A lithium battery in a factory vehicle sits behind an opening 590 mm wide and 310 mm high in a flat 4 mm steel wall, and needs a cover that a fitter removes every few years to exchange it. Measured from the opening's middle, the wall runs on for only 9 mm below the opening. An isolator plate 72 mm square stands 420 mm to the right and 126 mm up, and a pull handle 70 mm wide stands 420 mm to the left and 156 mm up. The cover carries no load, but it must not rattle, and the battery's warmth must get out. The hall is indoors, with some paper dust. Make 60 a year.

A flat plate is enough, laser-cut from 2 mm DC01 and powder coated. It measures 670 x 342 mm, so it overlaps the opening by 40 mm at the sides, 26 mm above and 6 mm below, and stays clear of the isolator and the handle.

Eight M4 screws hold it: three down each side and two more along the top. The strip below the opening is too narrow for screws, so the lowest pair sits at the sides, near the bottom corners. That leaves 644 mm of the bottom edge without a screw, and there the bare thin plate would rattle against the wall as the vehicle drives. So a strip of soft self-adhesive foam, 590 mm long, 6 mm wide and 2 mm thick, is stuck to its back along the bottom edge after coating. It fills the 6 mm overlap and keeps steel off steel, though it may bow the edge out by up to 2 mm. Hinges would save the fitter little, as the battery is seldom changed.

Twelve slots of 90 x 5 mm in the middle give about 5,300 mm² for warm air. They also let dust in, which the battery has to bear.

The part in CadQuery (millimetres):

```python
"""Battery door, seen from outside: x to the right and y up from the plate's middle, which lies 10 mm above the opening's middle."""

import cadquery as cq

CLEAR = {3: 3.4, 4: 4.5, 5: 5.5, 6: 6.6, 8: 9, 10: 11, 12: 13.5, 16: 17.5}  # clearance holes
COVER_T = 2
DOOR = (670, 342, 10)  # after coating, a foam strip of 590 x 6 x 2 is stuck to its back along the bottom edge
DOOR_SCREWS = [(x, y) for x in (-322, 322) for y in (-140, 0, 159)] + [(-110, 159), (110, 159)]

width, height, corner = DOOR

door = (
    cq.Workplane("XY")
    .box(width, height, COVER_T, centered=(True, True, False))
    .edges("|Z")
    .fillet(corner)
    .faces(">Z")
    .workplane(origin=(0, 0, 0))
    .rarray(130, 14, 3, 4)
    .slot2D(90, 5)  # vents
    .cutThruAll()
    .faces(">Z")
    .workplane(origin=(0, 0, 0))
    .pushPoints(DOOR_SCREWS)
    .hole(CLEAR[4])
)

result = door
```
